A 36 kg drone stands on two of these, one each side. Each lies in a plane that leans 12° outward. Measure y toward the tail from the middle, and depth down that plane from the frame's underside.

- Frame sockets: 28.2 mm bore at y = ±175, from 14 to 68 mm deep, each with an M5 cross bolt at 42 mm.
- Crossbar clamps: 28 mm bore, 432 mm deep at y = ±270, raked 16°. Two M4 bolts each, 14 mm above and below. They lean about 3° one way on the right side and the other way on the left.
- Ground: 671 mm deep.
- Flat contact at least from y = -240 to +350, because the balance moves aft while the front arms are folded and the rear ones are still out.

One piece should serve both sides. It meets stones, mud and spray. 400 a year.

One bent tube can be both legs and skid, with no joint near the ground. Kept in a single plane, it serves right and left alike.

The sockets fix 28 mm outside; the wall is 1.5 mm. Standing evenly, a leg carries 88 N at a lever of (657 - 68) x sin 12° = 122 mm. From the lean alone that is 11 N m, or 14 MPa, with no help from the crossbars; hard landings are to be tested.

The front leg rakes forward and turns into the skid. The rear leg bends further back at 496 mm depth, then loops round into the skid, so the flat runs from y = -260 to +381.

All bends have a 56 mm radius, twice the tube's diameter. The sharpest turns 155°, so the 6063 is bent in the softer T4 temper and aged to T6 afterwards. The clamp holes are 5.8 mm, wide enough for M4 bolts leaning either way. Powder coating protects it, but the top 54 mm of each leg is masked, because the coat would take up the sockets' 0.2 mm of play.

The part in CadQuery (millimetres):

```python
"""Gear hoop."""

import math
import cadquery as cq

ARM_Z = 700
FRAME_H = 84
FRAME_TOP = FRAME_H / 2
CORNER_MID = 175
THIN_SHEET = 1.5
CAP_FACE = FRAME_TOP + THIN_SHEET
GEAR_TOP = ARM_Z - CAP_FACE
SPLAY = 12
RAKE = 16
LEG_D, LEG_WALL, LEG_BEND_R, LEG_START, LEG_KNEE, LEG_BOLT = 28, 1.5, 56, 14, 100, 42
HEEL_DROP, HEEL_RAKE = 496, 65  # the skids reach back under the folded arms
HOOP_DEPTH = (GEAR_TOP - LEG_D / 2) / math.cos(math.radians(SPLAY))
BAR_DROP = 432
CLAMP_BOLT_Z = 14
CLEAR = {3: 3.4, 4: 4.5, 5: 5.5, 6: 6.6, 8: 9}


def sin(degrees):
    return math.sin(math.radians(degrees))


def cos(degrees):
    return math.cos(math.radians(degrees))


def tan(degrees):
    return math.tan(math.radians(degrees))


BAR_Y = CORNER_MID + (BAR_DROP - LEG_KNEE) * tan(RAKE)
SKID_Y = CORNER_MID + (HOOP_DEPTH - LEG_KNEE) * tan(RAKE)
HEEL_Y = CORNER_MID + (HEEL_DROP - LEG_KNEE) * tan(RAKE)
HOOP_CORNERS = [(CORNER_MID, -LEG_START), (CORNER_MID, -LEG_KNEE), (HEEL_Y, -HEEL_DROP), (HEEL_Y + (HOOP_DEPTH - HEEL_DROP) * tan(HEEL_RAKE), -HOOP_DEPTH),
                (-SKID_Y, -HOOP_DEPTH), (-CORNER_MID, -LEG_KNEE), (-CORNER_MID, -LEG_START)]
CLAMP_HOLE = 5.8  # right and left clamps' bolts lean opposite ways in it


def hoop_holes():
    """Middle, direction and diameter of the cross holes."""
    holes = [((0, end * CORNER_MID, -LEG_BOLT), (0, 1, 0), CLEAR[5]) for end in (1, -1)]
    for end in (1, -1):
        holes += [((0, end * (BAR_Y - z * sin(RAKE)), -BAR_DROP + z * cos(RAKE)), (0, cos(RAKE), end * sin(RAKE)), CLAMP_HOLE) for z in (-CLAMP_BOLT_Z, CLAMP_BOLT_Z)]
    return holes


path = cq.Wire.makePolygon([cq.Vector(0, y, z) for y, z in HOOP_CORNERS]).fillet(LEG_BEND_R)
part = (
    cq.Workplane("XY", origin=(0, CORNER_MID, -LEG_START))
    .circle(LEG_D / 2)
    .circle(LEG_D / 2 - LEG_WALL)
    .sweep(path)
)
for middle, along, d in hoop_holes():
    part = part.cut(cq.Workplane(cq.Plane(middle, (1, 0, 0), along)).circle(d / 2).extrude(20, both=True))

result = part
```
